Everything that enters our robot arm comes in through one panel at the back of its base, and renters plug and unplug it by hand.

The base offers a flat face 112 mm wide, reaching 77 mm below and 72 mm above the panel's middle. Round that middle it has an opening 84 mm wide and 96 mm high, and four M4 threads at 84 × 114 mm. A foam seal, 1.5 mm thick and 5 mm wide round the opening, is to be squeezed to 1 mm.

The panel carries:
- a heavy-duty socket, 43 × 93 mm outside, whose insert of 34 × 64 mm passes through, with four M4 screws at 32 × 83 mm;
- an M12 × 1 signal socket with a 16 mm hexagon;
- four M5 air fittings, 9 mm across flats;
- an M4 earth screw that must touch bare metal.

Oily dust, wet cloths; 400 a year.

The fittings all screw in from outside, so the panel needs enough metal for their threads. I use 6 mm 6061-T6. A recess 1 mm deep in its back takes the seal and leaves 5 mm, which is five turns for the M12 × 1 and about six for the M5.

The outline is 98 × 128 mm, cut by laser together with the 35 × 65 mm window. One milling set-up then makes the recess, holes and threads. The recess measures 94 × 107 mm, so the four corner screws lie outside it and clamp metal on metal. That fixes the foam's squeeze at 0.5 mm however hard they are tightened.

The large socket stands in the middle. The air fittings run up one side, 16 mm apart, so each can be turned with a spanner. The signal socket and earth screw take the other side. Paint covers the panel, but the threads and earth point are masked.

The part in FreeCAD (millimetres):

```python
"""Rear plate."""

import FreeCAD as App
import Part
from FreeCAD import Vector

GASKET = 1
CLEAR = {2: 2.4, 2.5: 2.9, 3: 3.4, 4: 4.5, 5: 5.5, 6: 6.6, 10: 11}
REAR_MIDDLE = 77
REAR_PLATE = (98, 128, 6)
REAR_SCREWS = (84, 114)
REAR_SEAL = (94, 107)
SOCKET_SCREWS = (32, 83)
SOCKET_WINDOW = (35, 65)
EARTH_STUD = (33, 40)
USER_INLET = (34, 102)
AIR_INLETS = [(-35, z) for z in (50, 66, 82, 98)]


def centred(size, r, z0, z1):
    """A block from z0 to z1, centred on the Z axis, with upright edges of radius r."""
    block = Part.makeBox(size[0], size[1], z1 - z0, Vector(-size[0] / 2, -size[1] / 2, z0))
    return block.makeFillet(r, [e for e in block.Edges if e.BoundBox.ZLength > (z1 - z0) / 2])


def grid(size):
    u, v = size[0] / 2, size[1] / 2
    return [(-u, -v), (u, -v), (u, v), (-u, v)]


def drilled(places, d):
    """Cylinders of diameter d, right through the plate."""
    return [Part.makeCylinder(d / 2, REAR_PLATE[2] + 2, Vector(x, y, -1)) for x, y in places]


def on_rear(points):
    """Points (y, z) of the base, as the rear plate's own."""
    return [(-y, z - REAR_MIDDLE) for y, z in points]


plate = centred(REAR_PLATE, 7, 0, REAR_PLATE[2])
plate = plate.cut(centred(SOCKET_WINDOW, 3, -1, REAR_PLATE[2] + 1))

# gasket's recess
plate = plate.cut(centred(REAR_SEAL, 8, -0.2, GASKET))

holes = drilled(grid(REAR_SCREWS), CLEAR[4])  # plate's screws
# threads, at their nominal diameters
for places, m in ((grid(SOCKET_SCREWS) + on_rear([EARTH_STUD]), 4),  # socket and earth
                  (on_rear(AIR_INLETS), 5),  # air inlets
                  (on_rear([USER_INLET]), 12)):  # user socket
    holes += drilled(places, m)

result = plate.cut(holes)
Part.show(result)
```
